If a magnet's glue fails at 5,800 rpm, the rotor must not burst into the winding. We want a guard around the magnets of a servo motor. They form a drum 34.3 mm across and 72.6 mm long, and weigh 204 g in all; four bars between them add 23 g. At each end of the drum sits a ring 34.5 mm across and 4 mm long, which can centre the guard. The guard is bonded on.

The winding's bore around it is 36 mm, and at least 0.4 mm of air must remain on each side. The motor's field crosses the guard, so it must not short the poles. Every millimetre of radius costs torque. Production is 1,200 motors a year.

A thin tube of 304 stainless, which is practically non-magnetic, is cut to length and honed inside.

The wall is only 0.2 mm. Treated as a hoop that holds magnets and bars without any glue, it carries about 200 N over 0.2 × 72 mm, or 14 MPa, well inside what the steel bears.

The outside is 35 mm, which leaves 0.5 mm of air to the winding. The 34.6 mm bore gives a glue line of 0.15 mm over the magnets. It fits the end rings with 0.05 mm a side, so they centre it while the glue sets.

At 76 mm long it overlaps each ring by 1.7 mm and covers the magnets' ends. Honing the bore keeps the glue line even.

The part in CadQuery (millimetres):

```python
"""Rotor sleeve."""

import cadquery as cq

LAM_T = 0.5
LAM_COUNT = 132
END_LAM_COUNT = 6
END_PACK = LAM_T * END_LAM_COUNT
STACK_L = LAM_T * LAM_COUNT + 2 * END_PACK
SLEEVE_OD, SLEEVE_T = 35, 0.2  # a glue line of 0.15 over the magnets
RING_T = 4
SLEEVE_L = STACK_L + RING_T

result = (
    cq.Workplane("XY")
    .circle(SLEEVE_OD / 2)
    .circle(SLEEVE_OD / 2 - SLEEVE_T)
    .extrude(SLEEVE_L)
)
```
